Three planetary stages in the drive of a prosthetic hand run inside one housing, and this part is their fixed outer gear. Heights start at the top of the clutch ring on which it stands.
- Planets: three to a stage, 20 teeth, module 0.3, shift −0.15, pressure angle 20°, on a 5.4 mm radius.
- Planet faces lie at 0.2 to 2.6, 4.4 to 6.8 and 8.6 to 11.0 mm.
- Housing bore: 19 mm. The part must stay free to turn in it.
- A washer lies at 11.2 mm; some end play must remain.
- The clutch ring has a 4 mm slot straight across its top, 1.5 mm deep, between diameters of 15.2 and 18.8 mm. All torque leaves there, up to 1.2 N m for 30 ms at a reversal.
- Grease lubrication. Yearly need: 1,200.

All three stages use the same planet on the same radius, so one internal gear of 56 teeth serves them all. Its teeth run straight through from end to end, and a single broach cuts them.

The blank is turned from heat-treated 42CrMo4. Its outside is 18.96 mm, which lets it turn in the 19 mm bore. With the tooth roots at 17.5 mm, 0.73 mm of wall remains. The body is 11.05 mm long and keeps 0.15 mm of end play under the washer.

Two tangs, 3.9 mm wide and 1.2 mm high, are milled on the lower end and drop into the slot. At 1.2 N m each carries 1.2 / (2 × 0.009) = 67 N, which is little for steel, so they need no more height.

The part in CadQuery (millimetres):

```python
"""Ring gear."""

from math import acos, cos, degrees, pi, radians, sin, tan
import cadquery as cq

RUN = 0.04


def polar(radius, angle):
    return radius * cos(radians(angle)), radius * sin(radians(angle))


PRESSURE_ANGLE, BACKLASH = 20, 0.03
RING_GEAR = (0.3, 56, -0.15)
RING_BORE, RING_ROOT = 16.3, 17.5

SHELL_BORE = 19
CLUTCH_H = 4.3
CROWN_TO = 5.7
RING_TANG = (3.9, 1.2)
RING_END_PLAY = 0.15
STAGE_PITCH = 4.2
RING_LENGTH = CLUTCH_H + 3 * STAGE_PITCH - CROWN_TO - RING_END_PLAY


def flank(gear):
    """(radius, angle from the middle) along a gap's side, from the bore to the gap's bottom."""
    module, teeth, shift = gear
    angle, pitch = radians(PRESSURE_ANGLE), module * teeth / 2
    base = pitch * cos(angle)
    start, tip = RING_BORE / 2 - 0.05, RING_ROOT / 2
    thick = pi / 2 + 2 * shift * tan(angle) + BACKLASH / module
    radii = [start, (2 * start + tip) / 3, tip]
    rolls = [acos(base / r) for r in radii]
    return [(r, degrees(thick / teeth + tan(angle) - angle - tan(roll) + roll)) for r, roll in zip(radii, rolls)]


def tooth_gaps(gear, bottom, length):
    """What the broach takes out. A gap is centred on +X."""
    one = [polar(r, a) for r, a in flank(gear)]
    other = [polar(r, -a) for r, a in flank(gear)]
    gap = (
        cq.Workplane("XY", origin=(0, 0, bottom))
        .moveTo(*one[0])
        .threePointArc(one[1], one[2])
        .lineTo(*other[2])
        .threePointArc(other[1], other[0])
        .close()
        .extrude(length)
        .val()
    )
    return cq.Workplane("XY").polarArray(0, 0, 360, gear[1]).eachpoint(lambda loc: gap.moved(loc))


width, high = RING_TANG
ring = (
    cq.Workplane("XY", origin=(0, 0, -high))
    .circle((SHELL_BORE - RUN) / 2)
    .circle(RING_BORE / 2)
    .extrude(high + RING_LENGTH)
    .edges("%CIRCLE")
    .edges(cq.selectors.RadiusNthSelector(-1))
    .chamfer(0.2)
)

# the tangs are what is left below z = 0
beside_tangs = (
    cq.Workplane("XY")
    .pushPoints([(0, side * (width + SHELL_BORE) / 2) for side in (-1, 1)])
    .rect(2 * SHELL_BORE, SHELL_BORE)
    .extrude(-high)
)
ring = ring.cut(beside_tangs).cut(tooth_gaps(RING_GEAR, -high, high + RING_LENGTH))

result = ring
```
